Join a gearhead shaft to the worm below it, in line, inside a fixed sleeve of 15.4 mm bore. Measured up from the top face of the worm's bearing, the worm's 8 mm end reaches 7.5 mm and has a 2.5 mm cross-pin hole at 4 mm. The gearhead's 8 mm shaft comes down to 8 mm, with a 2 mm wide key from 9 to 18 mm, and the face of the gearhead's pilot is at 19 mm. The bearing's inner ring is 11.5 mm across and turns; the outer ring stands still. Torque is 0.45 N m, 0.9 N m at peak, at 139 rpm. The gearhead must lift off without reaching the pin. The yearly need is 150.

Both shafts are 8 mm, so one straight bore serves them. The pin fixes the coupling to the worm, and the gearhead's key simply slides in from above.

The outside is 13 mm, which leaves 1.2 mm all round in the sleeve and a 2.5 mm wall. Over the keyway 1.5 mm remains. At 0.9 N m the pin sees about 110 N at each side of the shaft, which is little. The length of 18.5 mm stops 0.5 mm short of the gearhead. A 1 mm chamfer brings the lower face down to 11 mm, so it touches only the turning inner ring.

The keyway runs the full length, so it can be broached straight through. The pin hole lies square to it and leaves it whole. Free-cutting steel suits a small turned piece.

CAD program (FreeCAD, mm):

```python
"""Coupling. Pinned to the worm and keyed to the gearhead's 8 mm shaft"""

import FreeCAD as App
import Part
from FreeCAD import Vector

LEAD_IN = 0.4
EDGE = 0.3
WHEEL_D = 50
AXLE_Z = WHEEL_D / 2
WORM_BEARING = (8, 19, 6)
WORM_SHOULDER = 11
WORM_PIN_Z = 21
COUPLING_D = 13
COUPLING_L = 18.5
COUPLING_KEYWAY = (2, 5)
COUPLING_Z = AXLE_Z + WORM_SHOULDER + WORM_BEARING[2]
PY = Vector(0, 1, 0)


def turned(corners):
    """Revolves corners (radius, z) about z."""
    points = [Vector(radius, 0, z) for radius, z in corners]
    face = Part.Face(Part.makePolygon(points + points[:1]))
    return face.revolve(Vector(0, 0, 0), Vector(0, 0, 1), 360)


r = COUPLING_D / 2
part = turned([(4, 0), (r - 1, 0), (r, 1), (r, COUPLING_L - EDGE), (r - EDGE, COUPLING_L), (4 + LEAD_IN, COUPLING_L), (4, COUPLING_L - LEAD_IN)])
keyway = Part.makeBox(COUPLING_KEYWAY[1], COUPLING_KEYWAY[0], COUPLING_L, Vector(0, -COUPLING_KEYWAY[0] / 2, 0))
pin_hole = Part.makeCylinder(2.5 / 2, COUPLING_D + 2, Vector(0, -r - 1, AXLE_Z + WORM_PIN_Z - COUPLING_Z), PY)
part = part.cut(keyway).cut(pin_hole)

result = part.removeSplitter()
Part.show(result)
```
